Two magnetic rings tell our servo drive where the rotor is. I need the drum that holds them on the motor's shaft. Take the shaft's shoulder, against which the drum rests, as zero.

The shaft end is 10 mm in diameter and 13 mm long. Its key is 3 mm wide, lies between 2 and 10 mm, and reaches 6.2 mm from the axis. The track ring is 37 mm bore, 40 mm outside and 8 mm wide, and must sit from 6 to 14 mm. A read head runs 0.2 mm outside it, so runout matters. The pole ring, 18 x 27 x 1.5 mm, faces rearward from 14 mm. A circuit board lies at 17 mm. In front, a plate ends 1 mm before zero, a bracket beyond 13.5 mm from the axis reaches zero, and screw heads outside radius 20.5 mm rise to 2.4 mm.

Both rings are magnetised on the drum from its keyway. It turns at 3000 rpm in air of about 90 °C; 6000 a year.

Steel would draw field from the rings, so the drum is aluminium. It is a small round part that must run true, which makes it a turning job. Bore, rim and the pole ring's spigot are cut in one chucking, so they share one axis, which the 0.2 mm gap needs.

The rim is 36.94 mm across and the spigot 17.94 mm, each leaving 0.03 mm a side for glue. That play alone would let the track ring sit off centre and the gap run from 0.17 to 0.23 mm, so a jig must centre the ring from the bore until the glue has set. A face at 14 mm seats the pole ring, and the drum ends flush with it at 15.5 mm, 1.5 mm short of the board.

Below the rim the drum narrows to a hub, 18 mm across and 6 mm long. That keeps it well away from the screw heads and gives room for a radial M3 set screw, a quarter turn from the key, which holds the drum endwise.

The keyway is broached right through, to 6.4 mm from the axis, and clears the key's top by 0.2 mm.

The model, in build123d:

```python
"""Encoder drum."""

from build123d import *

STUB_D = 10
DRUM_KEY = (STUB_D, 153, 8, 3, 1.8)  # the shaft end's diameter, and the key's middle (from the motor's flange face, 147 mm ahead of the drum's zero), length, width and depth in the shaft
DRUM_R = 20
DRUM_RIM_T = 1.5
DRUM_HUB = (9, 6)  # radius and length
DRUM_W = 8
DRUM_KEYWAY = 6.4  # from the axis
POLE_RING = (9, 13.5, 1.5)  # radii and thickness


def half_section(points):
    """A closed profile of (radius, z), to be revolved about z."""
    with BuildSketch(Plane.XZ) as section:
        Polygon(*points, align=None)
    return section.sketch


def drum_profile():
    """From the bore's front round the outside to the bore's rear."""
    bore, (hub_r, hub_l), rim = STUB_D / 2, DRUM_HUB, DRUM_R - DRUM_RIM_T
    top, spigot = hub_l + DRUM_W, POLE_RING[0] - 0.03
    return [(bore, 0.4), (bore + 0.4, 0), (hub_r - 0.3, 0), (hub_r, 0.3), (hub_r, hub_l), (rim - 0.33, hub_l), (rim - 0.03, hub_l + 0.3), (rim - 0.03, top - 0.3), (rim - 0.33, top),
            (spigot, top), (spigot, top + POLE_RING[2] - 0.3), (spigot - 0.3, top + POLE_RING[2]), (bore, top + POLE_RING[2])]


with BuildPart() as drum:
    revolve(half_section(drum_profile()))
    with BuildSketch(Plane.YZ):
        with Locations((0, DRUM_HUB[1] / 2)):
            Circle(3 / 2)
    extrude(amount=DRUM_HUB[0], mode=Mode.SUBTRACT)
    with BuildSketch():
        Rectangle(DRUM_KEY[3], DRUM_KEYWAY, align=(Align.CENTER, Align.MIN))
    extrude(amount=DRUM_HUB[1] + DRUM_W + POLE_RING[2], mode=Mode.SUBTRACT)

result = drum.part
```
